Inside a self-centring four-jaw chuck this part turns on a 29.97 mm hub and moves all the jaws together, driven by a bevel pinion of 8 teeth, module 2, addendum factor 0.8, profile shift +0.4, that a key turns with 20 Nm. Its front runs on the body's inner face, our datum; the pinion's axis crosses the hub's 20 mm behind that, a cover tube 30.6 to 37 mm across stops the part 11.6 mm behind, and the chamber is 54.8 mm across. The jaws' teeth are 2.4 mm thick, 5 mm apart and reach 2.3 mm behind the datum, each jaw a quarter pitch further out than the last, anticlockwise from the front; the grip must hold when the key is removed, the shop cannot grind threads, and 2,000 are needed a year.

The grip has to hold itself, so the spiral must be flat enough for friction. It rises 5 mm a turn from 14.8 mm radius, a slope of atan(5 / (2π × 14.8)) = 3.1 degrees at its steepest, below a friction angle of about 6. Its grooves are 2.6 mm wide, 0.2 mm more than the jaw teeth, and 2.5 mm deep.

The back has 27 bevel teeth, so the key's 20 Nm becomes 20 × 27 / 8 = 67.5 Nm. At their mean radius the teeth carry 67.5 / 0.0233 = 2.9 kN, which calls for a tough steel. The teeth are shifted by -0.4 to match the pinion.

The part is turned from 42CrMo4, and spiral and teeth are milled to size. Nitriding then hardens them without warping, so the spiral needs no grinding.

A flat land inside the teeth meets the cover's tube, with 0.2 mm of end play in all. The outside, 54.6 mm, clears the chamber by 0.1 mm all round.

CAD program (build123d, mm):

```python
"""Scroll: z runs forward from the pinion's axis, so the datum, the body's inner face, is at z = 20."""

from math import acos, atan, cos, degrees, hypot, pi, radians, sin, tan
from build123d import *

SCROLL_PLAY = 0.1
PRESSURE_ANGLE = 20
CHUCK_HUB_D = 30
CHUCK_FLOOR = 37.5
PINION_Z = 17.5
SCROLL_D, SCROLL_LAND = 54.6, 8.5
SCROLL_PITCH = 5
SPIRAL_W = 2.4
SPIRAL_H = 2.5
SPIRAL_R = 16
SPIRAL_ANGLE = 765
BEVEL_MODULE, PINION_TEETH, SCROLL_TEETH, BEVEL_SHIFT, BEVEL_ADDENDUM, BEVEL_BACKLASH = 2, 8, 27, 0.4, 0.8, 0.25
BEVEL_INNER = 19.3
CONE_L = BEVEL_MODULE * hypot(PINION_TEETH, SCROLL_TEETH) / 2
SCROLL_TOP = CHUCK_FLOOR - PINION_Z - SCROLL_PLAY


def polar(radius, angle):
    return radius * cos(radians(angle)), radius * sin(radians(angle))


def section(*corners):
    """The half section of a turned piece, from corners (diameter, z) or (diameter, z, chamfer)."""
    with BuildSketch(Plane.XZ) as sketch:
        Polygon(*[(d / 2, z) for d, z, *_ in corners], align=None)
        for d, z, size in [corner for corner in corners if len(corner) == 3]:
            chamfer(sketch.vertices().sort_by_distance((d / 2, z, 0))[0], size)
    return sketch.sketch


def gap_flank(module, teeth, shift, backlash, root, tip):
    """One flank of an involute tooth gap that is centred on +x: four points from root to tip."""
    alpha, pitch = radians(PRESSURE_ANGLE), module * teeth / 2
    base = pitch * cos(alpha)
    half = (pi * module / 2 - 2 * shift * module * tan(alpha) + backlash) / (2 * pitch) - (tan(alpha) - alpha)
    start = max(base, pitch - root)
    radii = [pitch - root, start, (start + pitch + tip) / 2, pitch + tip]
    rolls = [acos(min(1, base / r)) for r in radii]
    return [polar(r, degrees(half + tan(roll) - roll)) for r, roll in zip(radii, rolls)]


def gap_face(flank):
    """The tooth gap between a flank and its mirror image."""
    sides = [[Vector(x, side * y, z) for x, y, z in flank] for side in (1, -1)]
    edges = [Edge.make_three_point_arc(*side[1:]) for side in sides]
    edges += [Edge.make_line(*side[:2]) for side in sides if (side[1] - side[0]).length > 0.01]
    floor, mouth = [(sides[0][end] + sides[1][end]) / 2 for end in (0, -1)]
    edges += [Edge.make_line(sides[0][0], sides[1][0]), *[Edge.make_line(side[-1], mouth + (mouth - floor) / 2) for side in sides]]
    return Face(Wire(edges))


def cone_angle(teeth):
    return atan(teeth / (PINION_TEETH + SCROLL_TEETH - teeth))


def bevel_flank(teeth, shift):
    """The flank of a bevel gear's gap on its back cone."""
    cone = cone_angle(teeth)
    virtual = teeth / cos(cone)
    root, tip = (BEVEL_ADDENDUM + 0.2 - shift) * BEVEL_MODULE, (BEVEL_ADDENDUM + 0.1 + shift) * BEVEL_MODULE
    flank = gap_flank(BEVEL_MODULE, virtual, shift, BEVEL_BACKLASH / 2, root, tip)
    return [(x * cos(cone), y, CONE_L / cos(cone) - x * sin(cone)) for x, y in flank]


def bevel_gap(teeth, shift):
    """A straight bevel gear's gap, which narrows toward the apex."""
    flank = bevel_flank(teeth, shift)
    return Solid.make_loft([gap_face([[size * v for v in point] for point in flank]).outer_wire() for size in (0.6, 1.15)], ruled=True)


def tip_slope(teeth, shift):
    """Radius over distance from the apex, on a bevel gear's tip cone."""
    return tan(cone_angle(teeth) + atan((BEVEL_ADDENDUM + shift) * BEVEL_MODULE / CONE_L))


def spiral_point(angle, offset=0):
    return polar(SPIRAL_R + offset + SCROLL_PITCH * angle / 360, angle)


def scroll_blank():
    """The scroll as turned."""
    slope = tip_slope(SCROLL_TEETH, -BEVEL_SHIFT)
    with BuildPart() as scroll:
        revolve(section((CHUCK_HUB_D, SCROLL_LAND), (2 * BEVEL_INNER, SCROLL_LAND), (2 * BEVEL_INNER, BEVEL_INNER / slope), (SCROLL_D, SCROLL_D / 2 / slope),
                        (SCROLL_D, SCROLL_TOP), (CHUCK_HUB_D, SCROLL_TOP)), Axis.Z)
    return scroll.part


with BuildPart() as scroll:
    add(scroll_blank())
    with BuildSketch(Plane.XY.offset(SCROLL_TOP)):
        with BuildLine():
            for side in (-SPIRAL_W / 2, SPIRAL_W / 2):
                for angle in range(0, SPIRAL_ANGLE, 45):
                    ThreePointArc(*[spiral_point(angle + step, side) for step in (0, 22.5, 45)])
            for angle in (0, SPIRAL_ANGLE):
                Line(spiral_point(angle, -SPIRAL_W / 2), spiral_point(angle, SPIRAL_W / 2))
        rib = make_face(mode=Mode.PRIVATE)
        Circle(SCROLL_D)
        add(rib, mode=Mode.SUBTRACT)
    extrude(amount=-SPIRAL_H, mode=Mode.SUBTRACT)
    with PolarLocations(0, SCROLL_TEETH):
        add(bevel_gap(SCROLL_TEETH, -BEVEL_SHIFT), mode=Mode.SUBTRACT)

result = scroll.part
```
